Inside a mist unit, a plastic basin with a full tank on top stands on four columns. Design the column.

Interfaces: the housing's floor below and the basin's underside above are 155 mm apart. Both are plastic, 3 mm thick, with a 5.5 mm hole on the column's axis for an M5 screw from outside. The floor is held up by a 25.4 mm metal foot underneath, whose centre is 18 mm to one side of the column's axis. The column should stand partly over that foot, so that the floor doesn't carry the load in bending.

Room: 18 mm across at most, since a tank stands beside it.

Load: about 210 N over the four, with gentle starts and stops. The air is damp with disinfectant. Quantity: 2,000 a year.

Strength doesn't set the diameter; the foot does. Its edge lies 18 − 12.7 = 5.3 mm from the column's axis, so a 10 mm bar would miss it. A 12.7 mm bar reaches 1 mm over the foot, and its flat end still overlaps by half a millimetre inside the 0.5 chamfer.

Each column carries about 53 N. As a pinned strut of 155 mm it would buckle at π²EI/L² = 36 kN, so nothing more is needed.

Both ends are drilled 21 deep and tapped M5 for 17, which takes the screws from below and above without loose nuts in the wet space. The stock diameter is left as it comes. The lathe only faces, chamfers, drills and taps, which keeps 2,000 a year cheap. Aluminium 6061 stands plain damp uncoated, but a disinfectant with chlorine pits it. For such a liquid the column must be made of PVC-U bar of the same diameter instead, since chlorine pits stainless steel 316 too. With a modulus of 3 GPa against aluminium's 69, it buckles at 36 × 3/69 = 1.6 kN, still about thirty times its load.

CAD program (build123d, mm):

```python
"""Pillar."""

import math
from build123d import *

CUT = Mode.SUBTRACT


def tan(degrees):
    return math.tan(math.radians(degrees))


PITCH = {3: 0.5, 4: 0.7, 5: 0.8, 6: 1.0}
TAP_DEPTH, DRILL_DEPTH = 17, 21  # blind threads in both ends
BOX_BOTTOM = -141
WALL = 3
BOX_FLOOR = BOX_BOTTOM + WALL
PILLAR_D = 12.7
TRAY_Z = 25
POCKET_DEPTH = 5
PILLAR_L = TRAY_Z - POCKET_DEPTH - WALL - BOX_FLOOR


def posts(d, z0, z1, places=((0, 0),), taper=0, mode=Mode.ADD, plane=Plane.XY):
    """Round posts from z0 to z1; with taper they narrow on the way."""
    ends = (d / 2, d / 2 - abs(z1 - z0) * tan(taper))[::1 if z1 > z0 else -1]
    with Locations(plane), Locations(*[(x, y, (z0 + z1) / 2) for x, y in places]):
        Cone(*ends, abs(z1 - z0), mode=mode) if taper else Cylinder(d / 2, abs(z1 - z0), mode=mode)


def holes(d, z0, z1, places=((0, 0),), taper=0, plane=Plane.XY):
    posts(d, z0, z1, places, taper, CUT, plane)


def tapped(d, z, way, places=((0, 0),), thread=TAP_DEPTH, depth=DRILL_DEPTH):
    """Blind tapped holes that run from the face at z, up (way = 1) or down (-1)."""
    holes(d, z, z + way * thread, places)
    holes(d - PITCH[d], z, z + way * depth, places)


def turned(points, mode=Mode.ADD):
    """Revolves a half section, given as (diameter, z), about z."""
    with BuildSketch(Plane.XZ) as s:
        Polygon(*[(d / 2, z) for d, z in points], align=None)
    revolve(s.sketch, Axis.Z, mode=mode)


def rod_section(d, length, chamfer=0.5):
    return [(0, 0), (d - 2 * chamfer, 0), (d, chamfer), (d, length - chamfer), (d - 2 * chamfer, length), (0, length)]


d = PILLAR_D
length = PILLAR_L
thread = 5

with BuildPart() as p:
    turned(rod_section(d, length))
    tapped(thread, 0, 1)
    tapped(thread, length, -1)

result = p.part
```
